- Seals a 6 mm round cable where it leaves an encoder's metal cover, and protects it from the edge.
- Heights count from the motor's axis, along the cable; other distances from the cable's centre.
- Cover: flat wall from 22 to 24 mm at the cable, with a 10 mm slot, round behind the cable and open toward the motor. The slot widens by 2 degrees a side, to 10.7 mm at its open end. Each face of the wall leans 1.1 degrees, so that the wall thins toward the motor, to 1.6 mm. Outside, the flat is sunk into the round cover and ends in a round of 7.6 mm radius about the cable. The cover slides on and off by hand with the cable in place.
- Motor bracket: closes the slot 10.5 mm ahead. Its 23 mm radius spigot reaches back to 9 mm ahead.
- Steel ferrule on the cable: 12 mm flange, its top at 20.5 mm. A 50 N tug presses it outward.
- Nothing may stand higher than 35 mm.
- Dust, some oil, about 85 C.
- 10,000 pieces a year.

Oil on the cable points to nitrile rubber, moulded in one piece round a pin.

The seal comes from squeeze. The hole is 5.5 mm for the 6 mm cable, and the neck 10.5 mm for the 10 mm slot. The rubber between them goes from 2.5 to 2 mm, a fifth. On the wall's faces the grip is only 0.1 mm each at the cable, so the cover can still be slid on by hand. As the wall thins toward the motor, the grip is about 0.2 mm at the back and gone from about 5 mm ahead of the cable; there the squeeze at the slot's edges seals alone.

The neck runs forward to the bracket and fills the open end of the slot. Inside, it is cut back to clear the spigot.

A 13 mm lip lies behind the wall and a 15 mm pad in front of it. In a tug, the ferrule's flange presses the lip against the wall, so steel and cover take the load and the rubber only cushions it. Outside, a cone tapers from 10.5 to 7.6 mm and ends at 30 mm, to ease the cable's bend.

The part in CadQuery (millimetres):

```python
"""Cable grommet. Drawn as moulded: cable and cover squeeze the wall of its neck by a fifth.

It is drawn in its place on the motor: y is the height from the motor's axis, and z runs rearward from the motor's mounting face, with the cable's centre at z = 107.
"""

import math
import cadquery as cq

COVER_Z = 96.5
ENCODER_Z = 98
COVER_SPIGOT_D = 46
CABLE_D = 6
CABLE_Z = 107
GROMMET_PAD_W = 15
GROMMET_NECK_W = 10
GROMMET_LIP_W = 13
GROMMET_HEIGHTS = (20.5, 22, 24, 26, 30)  # lip, inside and outside of the wall, pad, cone
GROMMET_CONE = (10.5, 7.6)
GROMMET_SQUEEZE = 0.25  # by the cable and by the slot
GROMMET_GRIP = 0.1  # on each face of the wall, so that the cover slides on and off by hand


def tan(degrees):
    return math.tan(math.radians(degrees))


def polar(radius, degrees):
    return (radius * math.cos(math.radians(degrees)), radius * math.sin(math.radians(degrees)))


def radial(angle, z):
    """A plane on the motor's axis whose normal points outward at that angle; its x runs round the motor."""
    return cq.Plane(origin=(0, 0, z), xDir=(*polar(1, angle + 90), 0), normal=(*polar(1, angle), 0))


def tongue(width, low, high, front=COVER_Z):
    """A prism that is round about the cable and runs forward to front, between two heights; its sides have draft."""
    reach = CABLE_Z - front
    side = polar(width / 2, 2)
    foot = side[0] + (reach + side[1]) * tan(2)
    return (
        cq.Workplane(radial(90, CABLE_Z))
        .workplane(offset=low)
        .moveTo(*side)
        .threePointArc((0, width / 2), (-side[0], side[1]))
        .lineTo(-foot, -reach)
        .lineTo(foot, -reach)
        .close()
        .extrude(high - low)
    )


lip, inside, outside, pad, cone = GROMMET_HEIGHTS
inside, outside, neck = inside + GROMMET_GRIP, outside - GROMMET_GRIP, GROMMET_NECK_W + 2 * GROMMET_SQUEEZE

nozzle = cq.Solid.makeCone(
    GROMMET_CONE[0] / 2,
    GROMMET_CONE[1] / 2,
    cone - pad,
    pnt=cq.Vector(0, pad, CABLE_Z),
    dir=cq.Vector(0, 1, 0),
)
bore = (
    cq.Workplane(radial(90, CABLE_Z))
    .workplane(offset=pad)
    .circle(CABLE_D / 2 - GROMMET_SQUEEZE)
    .extrude(cone - lip, both=True)
)

grommet = (
    tongue(GROMMET_PAD_W, outside, pad)
    .faces(">Y")
    .edges("not <Z")
    .fillet(1)
    .union(tongue(neck, COVER_SPIGOT_D / 2, outside))
    .union(tongue(neck, inside, COVER_SPIGOT_D / 2, ENCODER_Z + 0.1))
    .union(tongue(GROMMET_LIP_W, lip, inside, ENCODER_Z + 0.1))
    .union(cq.Workplane(obj=nozzle))
    .cut(bore)
)

result = grommet
```
